This cover keeps shoes and pallet corners away from the right-hand drive wheel of a warehouse tug, gets scraped in rental use, and must be quick to replace; 100 are needed a year, for 5 to 35 °C. With x outward from the tug's centreline, y aft from the drive axle and z from the floor, the 200 mm tyre's outer face is at x 250, the floor plate's edge at x 262 and the body's flank at x 264 from z 148 upward. Two brackets offer upright faces at x 307 with M5 threads at y -202, -178, 118 and 142, z 68; the front bumper ends at y -380, and nothing may stand out beyond x 320.

A shallow tray, open towards the wheel, covers the lower side in one piece. At 100 a year a vacuum-forming tool is affordable, and ABS takes scrapes without losing paint, since its colour goes right through.

The tray is 45 mm deep, from x 265 to 310, with 3° of draft and edges rounded 10 mm so that it leaves the tool. Formed 57 mm deep and then trimmed, it has about 1.6 times the area of its mouth, so 5 mm sheet, drawn into a hollow tool, thins to about 3 mm on average. Its top rises from 143 mm at the front to about 200 mm by the wheel, so there it overlaps the body's lower edge. The bottom stays 25 mm off the floor, and the tail slants in towards the body so that it doesn't catch.

Four 9 mm holes match the brackets. Over 8 mm sleeves they let the plastic move: 344 mm between the end holes grows about 0.8 mm more than steel over 30 °C.

The model, in FreeCAD:

```python
"""Right fender. It lies at negative x: outward is -x here, while y and z run as in the text above."""

import math
import FreeCAD as App
import Part
from FreeCAD import Vector

SIDES = (1, -1)
BASE_Z = 32
BASE_T = 8
BASE_TOP = BASE_Z + BASE_T
SKIN, DRAFT, TRIM = 3, 3, 12  # a cover is formed TRIM deeper than it is left; its sheet thins unevenly, to about SKIN
FLARE = TRIM * math.tan(math.radians(DRAFT))
FENDER_IN, FENDER_OUT, FENDER_NOSE, FENDER_REAR, FENDER_R, FENDER_LOW = 265, 310, -376, 250, 10, 25
FENDER_SIDE = [(FENDER_NOSE, 0), (420, 0), (420, 188), (-60, 203, 70), (-160, 143, 60), (FENDER_NOSE, 143)]
BRACKET_RISE = 28
BRACKET_HOLES = 12
FENDER_HOLE = 9


def outline(corners, x, by):
    """The corners (y, z) or (y, z, radius) at x, grown by the given amount: a point each, or three points of an arc."""
    axis = Vector(1, 0, 0)
    points = [Vector(x, c[0], c[1]) for c in corners]
    bends = []
    for i, (y, z, *radius) in enumerate(corners):
        a = (points[i] - points[i - 1]).normalize()
        b = (points[(i + 1) % len(points)] - points[i]).normalize()
        corner = points[i] + (a.cross(axis) + b.cross(axis)) * (by / (1 + a.dot(b)))
        if radius:
            half = a.getAngle(b) / 2
            r = radius[0] + (by if a.cross(b).x > 0 else -by)
            middle = corner + (b - a).normalize() * (r / math.cos(half) - r)
            bends.append((corner - a * (r * math.tan(half)), middle, corner + b * (r * math.tan(half))))
        else:
            bends.append((corner,))
    return bends


def cap(bends):
    """A flat face within an outline."""
    edges = []
    for i, bend in enumerate(bends):
        edges.append(Part.LineSegment(bends[i - 1][-1], bend[0]).toShape())
        if len(bend) == 3:
            edges.append(Part.Arc(*bend).toShape())
    return Part.Face(Part.Wire(edges))


def tapered(inner, outer):
    """A solid between two outlines, with flat sides and conical bends."""
    faces = [cap(inner), cap(outer)]
    for i, (p, q) in enumerate(zip(inner, outer)):
        start, end = inner[i - 1][-1], outer[i - 1][-1]
        faces.append(Part.Face(Part.makePolygon([start, p[0], q[0], end, start])))
        if len(p) == 3:
            center = Part.Arc(*p).toShape().Curve.Center
            a, b = p[0] - center, p[2] - center
            side = Part.LineSegment(p[0], q[0]).toShape()
            faces.extend(side.revolve(center, a.cross(b), math.degrees(a.getAngle(b))).Faces)
    return Part.makeSolid(Part.makeShell(faces))


def drill(shape, places, d, depth=16):
    return shape.cut([Part.makeCylinder(d / 2, depth, p, Vector(-1, 0, 0)) for p in places])


FENDER_HOLES = [Vector(FENDER_OUT, y + s * BRACKET_HOLES, BASE_TOP + BRACKET_RISE) for y in (-190, 130) for s in SIDES]


def fender_body(wall):
    """The black wheel cover as one solid, or with wall the room inside it."""
    length = FENDER_OUT - FENDER_IN + TRIM - wall
    inner = outline(FENDER_SIDE, FENDER_IN - TRIM, FLARE - wall)
    outer = outline(FENDER_SIDE, FENDER_OUT - wall, FLARE - wall - length * math.tan(math.radians(DRAFT)))
    body = tapered(inner, outer)

    way = Vector(math.sin(math.radians(52)), math.cos(math.radians(52)), 0)
    tail = Part.makeBox(500, 1000, 400, Vector(0, -500, -100))
    tail.Placement = App.Placement(Vector(FENDER_OUT, FENDER_REAR, 0) - way * wall,
                                   App.Rotation(Vector(0, 0, 1), 90 - 52))
    body = body.cut(tail).Solids[0]

    sharp = [e for e in body.Edges if e.BoundBox.XMax > FENDER_IN + 1
             and (e.BoundBox.XLength < 1 or not -300 < e.CenterOfMass.y < 200)]
    return body.makeFillet(FENDER_R - wall, sharp)


shell = fender_body(0).cut(fender_body(SKIN))
shell = shell.common(Part.makeBox(100, 1000, 300, Vector(FENDER_IN, -500, FENDER_LOW)))
shell = drill(shell, FENDER_HOLES, FENDER_HOLE)

result = shell.mirror(Vector(0, 0, 0), Vector(1, 0, 0))
Part.show(result)
```
